Treads on a pipe crawler's chains give it its grip on wet pipe. Heights are from the chain's pin line, widths from the chain's middle, outboard positive.

1. Each tread is carried by a steel insert 7.4 mm wide. The insert's top is 17.2 mm long at height 14.5, with a dovetail above it: 11 mm long at the neck, 13 mm at height 16.
2. Chain tabs flank the insert. Their outer faces are at 5 mm either side and their tops at 14.5. Rivet heads on them reach a height of 11.7.
3. Treads follow each other every 19.05 mm.
4. The pipe wall slopes at 40 to 47 degrees, coming nearer to the pin line outboard, and passes height 21.6 at about 4 mm outboard. The crawler also crosses flat floors.
5. A tread that catches a pipe joint may briefly take 650 N along the chain.
6. It works in sewage with oil and grit. 20,100 a year.

Grip on wet pipe and resistance to oil point to nitrile rubber. At 20,100 a year a compression mould pays, and the rubber is pressed and bonded straight onto the primed insert.

The outboard side is cut at 45 degrees, within the wall's range, so it lies nearly flat on the pipe. The inboard part of the tip stays level for flat floors. At its thinnest the bevel leaves 4.1 mm of rubber over the insert.

The block sits on the tab tops. On the outboard side a skirt covers the tab down to height 12, just above the rivet heads. The block is 18.4 mm long at its base, which leaves 0.65 mm to the next one, and tapers to 17.2 mm at the tip.

A load of 650 N over the insert's 17.2 x 7.4 mm top is about 5 MPa of shear in the bond, and as it acts at the tip it also tries to peel the block off. The dovetail backs the bond up, but this is to be tested.

The model, in build123d:

```python
"""Cleat. It sits on the tabs, and its skirt covers the outer one.

x runs along the chain, y is the height from the pin line, and z points outboard from the chain's middle.
"""

import math
from build123d import *

PITCH = 9.525
TEETH = 14
CHAIN_WIDTH = 10
TAB_TOP = 14.5
RIVET_HOLE = 2.6
RIVET_UP = 9.5
PITCH_R = PITCH / 2 / math.sin(math.pi / TEETH)
AXLE_Z = 43
CLEAT_L, CLEAT_TIP_L, CLEAT_IN, CLEAT_OUT, CLEAT_SKIRT, CLEAT_HEEL, CLEAT_R = 18.4, 17.2, 5.5, 11.5, 12, 2, 1.5
CLEAT_BEVEL = 45  # it lies flat on the wall in each pipe, with 4 mm of rubber over the steel
CLEAT_TOP = AXLE_Z - PITCH_R
INSERT_L, INSERT_W, INSERT_FOOT, DOVETAIL_NECK, DOVETAIL_L, DOVETAIL_H, DOVETAIL_R = 17.2, 7.4, 5.5, 11, 13, 1.5, 0.4


def make_cleat_insert():
    with BuildPart() as insert:
        with BuildSketch() as side:
            half = [(INSERT_L / 2, INSERT_FOOT), (INSERT_L / 2, TAB_TOP), (DOVETAIL_NECK / 2, TAB_TOP), (DOVETAIL_L / 2, TAB_TOP + DOVETAIL_H)]
            Polygon(*half, *[(-x, y) for x, y in half[::-1]], align=None)
            fillet(side.vertices().group_by(Axis.Y)[0], CLEAT_R)
            fillet(side.vertices().group_by(Axis.Y)[-1], DOVETAIL_R)
            with Locations((-PITCH / 2, RIVET_UP), (PITCH / 2, RIVET_UP)):
                Circle(RIVET_HOLE / 2, mode=Mode.SUBTRACT)
        extrude(amount=INSERT_W / 2, both=True)
    return insert.part


inside, heel = CHAIN_WIDTH / 2 + 0.2, CLEAT_SKIRT + CLEAT_HEEL
toe = CLEAT_OUT - (CLEAT_TOP - heel) / math.tan(math.radians(CLEAT_BEVEL))
with BuildPart() as cleat:
    with BuildSketch(Plane.XY.offset(-CLEAT_IN)) as side:
        Polygon((-CLEAT_L / 2, CLEAT_SKIRT), (CLEAT_L / 2, CLEAT_SKIRT), (CLEAT_TIP_L / 2, CLEAT_TOP), (-CLEAT_TIP_L / 2, CLEAT_TOP), align=None)
        fillet(side.vertices().group_by(Axis.Y)[-1], CLEAT_R)
    extrude(amount=CLEAT_IN + CLEAT_OUT)
    with BuildSketch(Plane.YZ):
        Polygon((heel, CLEAT_OUT), (CLEAT_TOP, toe), (CLEAT_TOP, CLEAT_OUT), align=None)
        Polygon((CLEAT_SKIRT, -CLEAT_IN), (TAB_TOP, -CLEAT_IN), (TAB_TOP, inside), (CLEAT_SKIRT, inside), align=None)
    extrude(amount=CLEAT_L, both=True, mode=Mode.SUBTRACT)
    add(make_cleat_insert(), mode=Mode.SUBTRACT)

result = cleat.part
```
